A ring of parallel light, 20.5 to 23.5 mm across, carries an image of the lamp that must be blurred before a curved mirror focuses it on a microscope specimen. The lit field is 1.1 mm wide and about 20 mm from the mirror. The part sits in a recess in the aluminium mirror, 24.6 across and 1.2 deep from the rear, whose floor is open inside 23.5; a lens barrel 18 across passes through the middle. It sees 5 to 40 °C and no load but its own weight, and 2,000 are needed a year.

The field is small as the mirror sees it: 0.55 / 20 is about 1.6 degrees each way. A strong diffuser would leave only a few percent of the light in the field, so I choose finely etched soda-lime glass that scatters about 1 degree rms. It is sold as anti-glare sheet and only needs core-drilling.

At 24.3 across the ring has 0.15 of room all round. That takes three dots of silicone and leaves the metal free to shrink in the cold without squeezing the glass. Its outer 0.4 rests on the recess's floor, outside the light. The 19 bore clears the barrel by 0.5 and keeps its cut edge 0.75 inside the beam. A 1 mm sheet lies 0.2 below the recess's rim, so the glass is shielded when the mirror is put down on its back.

The part in OpenSCAD (millimetres):

```openscad
// Diffuser.

$fn = 96;

diffuser_d = 24.3;  // etched glass that scatters 1 degree rms; the field takes 1.6 degrees each way
diffuser_bore = 19;
diffuser_t = 1;
eps = 0.01;

module diffuser() {
    difference() {
        cylinder(d = diffuser_d, h = diffuser_t);
        translate([0, 0, -eps])
            cylinder(d = diffuser_bore, h = diffuser_t + 2 * eps);
    }
}

diffuser();
```
